Design the lining for a hole through which a line leaves a moving beam.

- The wall is an aluminium plate 15 mm thick. The hole is 12 mm H7, and its edge on the inner side is left sharp.
- One line passes through each hole: an air hose of 6 mm or a switch lead of 3 mm. It bends close to the wall on both sides and rubs as the beam swings.
- The lining goes in from the outer side by hand or with a light press. It must then stay put without glue or further parts, even when a line is pulled inwards or outwards.
- Four in each machine, 160 a year.

The sleeve has to stop in both directions, so it has a flange at one end and a barb at the other. The flange is 15 mm across and 1.5 mm thick, and bears on the outer face. The body between them is 15.4 mm long, 0.4 mm more than the wall. A body equal to the wall would leave nothing for tolerances: wall and body may each be 0.2 mm off, and where the wall is the longer, the barb stays in the hole and doesn't catch. The body's press fit keeps the small play from rattling.

The barb is 12.5 mm across. It catches 0.25 mm all round behind the hole's sharp edge. Its tip tapers to 11.3 mm, so it finds the 12 mm hole and squeezes in gradually. The body is 12.1 mm, a light press fit that stops rattling.

An 8 mm bore passes the 6 mm hose with 1 mm to spare all round and leaves a wall of about 2 mm, which can give as the barb goes through.

Acetal suits this: it springs back after the squeeze and is kind to hoses. But the line bends and rubs just at the bore's two mouths, and sharp edges there would chafe it. Both are rounded to a radius of 1 mm; the barb's tip, 1.65 mm thick, has room for that. The shape is round throughout, so it is turned and drilled from bar.

The part in build123d (millimetres):

```python
"""Wall sleeve."""

from build123d import *

UP = (Align.CENTER, Align.CENTER, Align.MIN)
BACK_THICK = 15
PIN_CHAMFER = 0.5
SLEEVE_D, SLEEVE_BORE, SLEEVE_FLANGE, SLEEVE_LIP, SLEEVE_TIGHT = 12, 8, 15, 1.5, 0.1
SLEEVE_LENGTH = BACK_THICK + 0.4  # wall and body may each be 0.2 off
MOUTH_ROUND = 1  # the line bends and rubs here
BARB_D, BARB_TIP, BARB_RAMP, BARB_LENGTH = 12.5, 11.3, 1.5, 2  # it springs out behind the wall


def disc(d, z0, z1, mode=Mode.ADD):
    with Locations((0, 0, (z0 + z1) / 2)):
        Cylinder(d / 2, abs(z1 - z0), mode=mode)


with BuildPart() as sleeve:
    disc(SLEEVE_D + SLEEVE_TIGHT, -SLEEVE_LENGTH, 0)
    disc(SLEEVE_FLANGE, 0, SLEEVE_LIP)
    chamfer(sleeve.edges().sort_by(Axis.Z)[-1], PIN_CHAMFER)
    with Locations((0, 0, -SLEEVE_LENGTH - BARB_LENGTH)):
        Cone(BARB_TIP / 2, BARB_D / 2, BARB_RAMP, align=UP)
        disc(BARB_D, BARB_RAMP, BARB_LENGTH)
    Hole(SLEEVE_BORE / 2)
    fillet([edge for edge in sleeve.edges().filter_by(GeomType.CIRCLE) if abs(edge.radius - SLEEVE_BORE / 2) < 0.01], MOUTH_ROUND)

result = sleeve.part
```
